Close the underside of a trailer dolly's arm. The arm has two upright 5 mm plates with 100 mm between them, from y 1.5 to 1141.5. Offsets are from the middle between the plates.

1. It joins both plates' lower edges along their length, and stays within their outer faces, 110 mm apart.
2. Two wear pads, each 40 × 50 mm, hang below at y 28.5, 22 mm to either side. Each has two M6 screws 24 mm apart along y, driven from below.
3. If the loaded nose grounds, the pads push up with 2.1 kN together.
4. A socket up to 26 mm across must reach an adjusting bolt above, at y 788, 18 mm inboard.
5. A cross tube inside drains at y 723, 30 mm outboard. Rain and wash water must leave the whole arm.
6. It may reach 6 mm below the plates.
7. Left and right arms mirror each other; 600 pieces a year in all.

A flat strip closes the arm into a box, so it is laser-cut from 3 mm S235. At 105 mm wide it reaches the middle of each plate's edge, which leaves a 2.5 mm step outside for the weld. Nothing on it has a top or bottom, so turning it over makes the left-hand piece.

Four 8.7 mm holes take pressed-in M6 nuts for the pads. A 28 mm hole lets the socket through to the adjusting bolt. Four 10 mm drains lie at y 250, 650 and 1080 and under the tube's own drain.

Grounding is the hard case. Each pad pushes with 1.05 kN, 28 mm from a plate. With welded edges, that bends the floor by about 21 N m: some 140 MPa if 100 mm of its length shares it, but 280 MPa over the pad's own 50 mm, above the steel's 235. The floor therefore relies on spreading the load, and is to be tested there.

CAD program (FreeCAD, mm):

```python
"""Arm floor. Lies under the side plates, to their middles; it is turned over for the left arm."""

import FreeCAD as App
import Part
from FreeCAD import Vector

SIDES = (-1, 1)  # left, right
SHEET = 1.5
ARM_LENGTH = 1143
BOX_FRONT = 656
PLATE, FLOOR = 5, 3
INNER_X, OUTER_X = 337, 442  # inboard faces of the side plates
ARM_GAP = OUTER_X - INNER_X - PLATE
ARM_MID = (INNER_X + PLATE + OUTER_X) / 2
FRAME_FROM, FRAME_TO = SHEET, ARM_LENGTH - SHEET
JACK_HOLE = 28
DRAIN, DRAIN_Y = 10, (250, 650, 1080)
TUBE_W = 76.2
RIVET_HEAD = 1.5  # the walls are screwed to the heads of rivet nuts
TUBE_FACE = BOX_FRONT + SHEET + RIVET_HEAD
FRONT_TUBE_Y = TUBE_FACE + TUBE_W / 2
ARM_TUBE_Y = FRONT_TUBE_Y + 26  # carries the front tube on to the outer plate, set back to clear the chain
ARM_TUBE_DRAIN_X = 30
SKID_LENGTH = 50
SKID_PITCH = 44
SKID_SCREWS = 24
SKID_Y = FRAME_FROM + 2 + SKID_LENGTH / 2
TYRE_R = 152.4
MIDDLE = (560, TYRE_R)
REAR = (1016, TYRE_R)
MOTOR = ((MIDDLE[0] + REAR[0]) / 2, 230.6)  # with new chains of 50 links to either axle
DRAW_X = 374
CLINCH_HOLE = 8.7


def grid(size, centre=(0, 0)):
    """The four corners of a rectangle of holes."""
    return [(centre[0] + i * size[0] / 2, centre[1] + j * size[1] / 2) for i in SIDES for j in SIDES]


width = ARM_GAP + PLATE
floor = Part.makeBox(width, FRAME_TO - FRAME_FROM, FLOOR, Vector(-width / 2, FRAME_FROM, 0))

holes = [(x, y, CLINCH_HOLE) for x, y in grid((SKID_PITCH, SKID_SCREWS), (0, SKID_Y))]
holes += [(x, y, DRAIN) for x, y in [(0, y) for y in DRAIN_Y] + [(ARM_TUBE_DRAIN_X, ARM_TUBE_Y)]]
holes.append((DRAW_X - ARM_MID, MOTOR[0], JACK_HOLE))  # for the drive unit's draw bolt and its socket
floor = floor.cut([Part.makeCylinder(d / 2, FLOOR + 2, Vector(x, y, -1)) for x, y, d in holes])

result = floor
Part.show(result)
```
